Two of these parts carry the ends of a swinging hook bar under a sack gripper. Datum is the bar's axis. The bar turns 120° at every sack on a 12 mm shoulder screw, 20 mm long, at each end. The gripper's beam is 40 mm high with its middle 178 mm above the axis, and offers two M8 threads, 80 mm apart, behind a spacer. Below, a flat bar 60 mm wide, which presses on the sack, lies with its top face 35 mm under the axis. An air cylinder drives the hooks and loads each bar end with about 590 N along the gripper. Pellet dust is everywhere, nobody will oil the joint, and mass is payload. A gripper has four, so 240 a year.

The load lies in the plane of the plate, so a flat shape is stiff where it matters. I cut it from 15 mm 6061-T6 by laser, tumble and anodise it.

The strap is 40 mm wide. Where it meets the head, 138 mm above the axis, 590 N gives 81 N m and 20 MPa. Above that it widens to 104 mm, so that two M8 screws 80 mm apart hold it against turning.

For the pivot I ream a 14 mm hole for a dry lined bush with 1 mm of wall, because aluminium would wear and oil would collect dust. The mouth is chamfered for the bush's flange.

The strap ends 35 mm below the axis, flat on the pressing bar. Two M6 threads in that edge, 20 mm apart, hold the bar from below, and 15 mm of thickness leaves 4.5 mm beside each thread.

The model, in CadQuery:

```python
"""Hanger."""

import math
import cadquery as cq

ADAPTER = (375, 235, 15)
DECK_T = 10
POST_H = 110
POST_FOOT = (50, 15)
CROSS_BEAM = (70, 50)
LONG_BEAM = (40, 40)
HOOK_Z = -398
HANGER_W = 40
HANGER_T = 15
HANGER_HEAD = 104
HANGER_SCREWS = (-40, 40)
STRIPPER, STRIPPER_DROP = (60, 10), 45  # its underside lies on the sack
HOOK_JOURNAL = (12, 20)
BUSH_WALL = 1
PITCH = {3: 0.5, 4: 0.7, 5: 0.8, 6: 1, 8: 1.25, 10: 1.5, 12: 1.75, 16: 2, 20: 2.5, 24: 3}
CLEAR = {3: 3.4, 4: 4.5, 5: 5.5, 6: 6.6, 8: 9, 10: 11, 12: 13.5, 16: 17.5, 20: 22, 24: 26}

DECK_Z = -ADAPTER[2] - POST_H - POST_FOOT[1]
BEAM_TOP = DECK_Z - DECK_T - CROSS_BEAM[1]
HANGER_MID, HANGER_LOW, STRIPPER_SCREWS = BEAM_TOP - LONG_BEAM[1] / 2 - HOOK_Z, STRIPPER[1] - STRIPPER_DROP, (-10, 10)


def tapped(x, d, thread):
    """A tapped hole with its drill tip, upward from the hanger's lower end."""
    pitch = PITCH[d]
    r = (d - pitch) / 2
    depth = thread + 3 * pitch
    tip = r / math.tan(math.radians(59))
    return (
        cq.Workplane("XY", origin=(x, HANGER_LOW, HANGER_T / 2))
        .polyline([(0, 0), (d / 2, 0), (d / 2, thread), (r, thread), (r, depth), (0, depth + tip)])
        .close()
        .revolve(360, (0, 0), (0, 1))
    )


def make_hanger():
    w, head, beam_half = HANGER_W / 2, HANGER_HEAD / 2, LONG_BEAM[1] / 2
    side = [(w, HANGER_LOW), (w, HANGER_MID - 2 * beam_half), (head, HANGER_MID - beam_half), (head, HANGER_MID + beam_half)]
    hanger = (
        cq.Workplane("XY")
        .polyline(side + [(-x, y) for x, y in side[::-1]])
        .close()
        .extrude(HANGER_T)
        .edges("|Z")
        .fillet(3)
    )
    # bush seat, countersunk from the underside
    hanger = (
        hanger.faces("<Z")
        .workplane(origin=(0, 0, 0))
        .cskHole(HOOK_JOURNAL[0] + 2 * BUSH_WALL, HOOK_JOURNAL[0] + 4 * BUSH_WALL, 90)
    )
    # beam screws
    hanger = (
        hanger.faces("<Z")
        .workplane(origin=(0, HANGER_MID, 0))
        .pushPoints([(x, 0) for x in HANGER_SCREWS])
        .hole(CLEAR[8])
    )
    # stripper screws
    for x in STRIPPER_SCREWS:
        hanger = hanger.cut(tapped(x, 6, 18))
    return hanger


result = make_hanger()
```
